On a slicer's arm, a square tube of 76.2 mm with 2 mm walls holds a cooling fan. Its right end must be closed and must carry the crossbar, a square tube of 50.8 mm with 2 mm walls that leads to the knife.

With the box's front upper edge as datum, the crossbar is flush with the box's front and top, so its middle lies 25.4 behind and 25.4 below that edge. The fan's air and three cables of up to 6 mm go on through the crossbar.

The knife works 380 mm beyond this joint. If the approach stalls, 145 N push it forward or backward, which makes 55 N·m here. If the lift stalls on its way down, up to 600 N push it up, which makes 228 N·m. Steam and fat are outside, and nothing may leak in. Quantity: 150 a year.

Two walls of the crossbar line up with walls of the box, and the other two land on the open end. A flat plate has to carry those. I cut it by laser from 6.35 mm stainless 304, 76.2 mm square with 3 mm corners, and weld it tight to both tubes.

When the approach stalls, the crossbar's rear wall loads the plate hardest: 55 N·m over 48.8 mm gives 1,130 N. Taken as a strip 72 mm wide between the box's front and rear walls, the plate sees 1,130 × 49 × 23 / 72 = 17.7 N·m, or about 37 MPa. A stalled lift is four times as hard: its 228 N·m make 73 N·m in the plate, or about 150 MPa. Both are below the 210 MPa at which 304 yields. The lift sets the thickness: a plate of 3.04 mm would see about 660 MPa, and bend from about 190 N at the knife.

The crossbar's end stays where it is, so the added 3.31 mm go toward the fan. I ask the designer of the box's tube to cut it shorter by as much, to 144.65 mm.

One hole of 40 mm, on the crossbar's middle, passes air and cables. It stays inside the tube's clear 46.8 mm, so the weld has metal all round, and the tube's walls stiffen the plate beside the hole.

The part in CadQuery (millimetres):

```python
"""Fan box end. x runs to the right, y to the rear and z up; the box's front upper edge lies at y = -370, z = 1250, and the crossbar starts at x = -380."""

import cadquery as cq

BAR = 6.35  # a stalled lift would bend a thinner plate
ARM = 50.8
CROSSBAR_FRONT = -370
CROSSBAR_TOP = 1250
FAN_BOX, FAN_BOX_X = 76.2, (-531, -380)
FAN_BOX_Z = CROSSBAR_TOP - FAN_BOX

result = (
    cq.Workplane("YZ", origin=(FAN_BOX_X[1] - BAR, CROSSBAR_FRONT, FAN_BOX_Z))
    .rect(FAN_BOX, FAN_BOX, centered=False)
    .extrude(BAR)
    .edges("|X")
    .fillet(3)
    .copyWorkplane(cq.Workplane("YZ", origin=(FAN_BOX_X[1], CROSSBAR_FRONT + ARM / 2, CROSSBAR_TOP - ARM / 2)))
    .hole(40)
)
```
